Please design the holder for an emergency-stop button at the feeding end of a conveyor.

It goes behind the conveyor's fence, an upright steel plate 4 thick. Datum is the fence's rear face and its top edge. The button faces up, its seat level with that edge and its axis 36 behind the face. The unit has a 22 mm barrel with an anti-rotation nib, a collar 60 in diameter on top and a 27 mm hexagon nut below; barrel and plug reach 42 down.

People hit it with the palm: count on 500 N. Fence and bracket are coated as one piece. Yearly need: 40.

A palm's 500 N at 36 mm from the fence makes 18 N m. A flat tab of 2 mm sheet, 72 wide, would see 375 MPa and bend. With both sides folded down by 35 mm, the same sheet makes a channel, and the stress at the fence drops to about 14 MPa.

So the bracket is a U of DC01, laser-cut and folded twice, with its open end welded to the fence before coating. The top is 72 x 70, just larger than the 60 mm collar. The sides are 68 apart inside, which leaves room for the nut and a spanner, and they shield most of the barrel from knocks.

The hole is 22.5, with a 3.2 mm notch for the button's nib, so the unit can't turn when it is twisted to reset.

The model, in CadQuery:

```python
"""Stop bracket. About the seat of the infeed's stop button, behind the fence."""

import cadquery as cq

SHEET = 2
WORK_Z, FENCE_Y = 860, 405  # carrying surface, fixed edge of the wood
WOOD_HEIGHTS = (15, 100)
FENCE_T = 4
PANEL_HOLE = 22.5
INFEED_STOP = (1400, 445, WORK_Z + WOOD_HEIGHTS[1])

HALF_WIDTH = 34  # to the inside of the legs
HEIGHT = 35
FRONT, REAR = FENCE_Y + FENCE_T - INFEED_STOP[1], 34
KEY_WIDTH = 3.2
KEY_REACH = 24.2 - PANEL_HOLE / 2


def arch(half_width, top, radius):
    """Block from the foot of the legs up to the top, its two upper edges along Y rounded."""
    return (
        cq.Workplane("XY", origin=(0, (FRONT + REAR) / 2, -HEIGHT))
        .rect(2 * half_width, REAR - FRONT)
        .extrude(HEIGHT + top)
        .edges("|Y and >Z")
        .fillet(radius)
    )


# Brake-folded sheet, with an inside bend radius of one sheet thickness
bracket = arch(HALF_WIDTH + SHEET, 0, 2 * SHEET).cut(arch(HALF_WIDTH, -SHEET, SHEET))

# Panel hole and its key slot
result = (
    bracket.copyWorkplane(cq.Workplane("XY"))
    .circle(PANEL_HOLE / 2)
    .cutBlind(-SHEET)
    .moveTo(0, KEY_REACH / 2)
    .rect(KEY_WIDTH, KEY_REACH)
    .cutBlind(-SHEET)
)
```
